Sheet-metal skirts cover the tracks of a patrol robot, and their lower part needs holding off the hull at three places a side. The hull's outer face and the skirt's inner face are parallel and 182 mm apart; each has a 6.6 mm hole on the same axis, reached from inside the hull and from outside the skirt. The part crosses the space inside the track's loop: the lugs of the upper run pass 85 mm above the axis, the road wheels come up to 52 mm below it, and at one place a roller's rim is 17 mm from it. When the robot scrapes a gatepost, 300 N push the skirt inward, perhaps on one post alone. Mud is thrown at it constantly. 360 a year.

A plain round bar is enough here. I saw 14 mm 6061 bar, face it to 182 mm and tap M6 into both ends, so that one screw from the hull and one through the skirt hold it.

The push is no test of strength: 300 N on 154 mm² is 2 MPa, and a bar this short would buckle only at tens of kilonewtons. The diameter comes from the threads, which keep 4 mm of wall round them, and from the faces that bear on the sheets. The holes are 20 mm deep.

Thin is also good for clearance. The bar passes 78 mm under the lugs, 45 mm over the wheels at their highest and 10 mm from the nearest roller, and a round section gives mud little to settle on. It stays bare, since 6061 stands the wet.

CAD program (OpenSCAD, mm):

```openscad
// Skirt post.

$fn = 96;
eps = 0.01;

SKIN = 2;  // sheet of the body, lid, skirts, bay and cover
HULL_Y = 190;
SKIRT_Y = 374;
POST_D = 14;

TAP_D = 6;
TAP_HOLE = 20;  // depth of the drilled holes in the ends of pins
POST_L = SKIRT_Y - SKIN - HULL_Y;

module post() {
    difference() {
        cylinder(d = POST_D, h = POST_L);
        translate([0, 0, -eps])
            cylinder(d = TAP_D, h = TAP_HOLE + eps);
        translate([0, 0, POST_L - TAP_HOLE])
            cylinder(d = TAP_D, h = TAP_HOLE + eps);
    }
}

post();
```
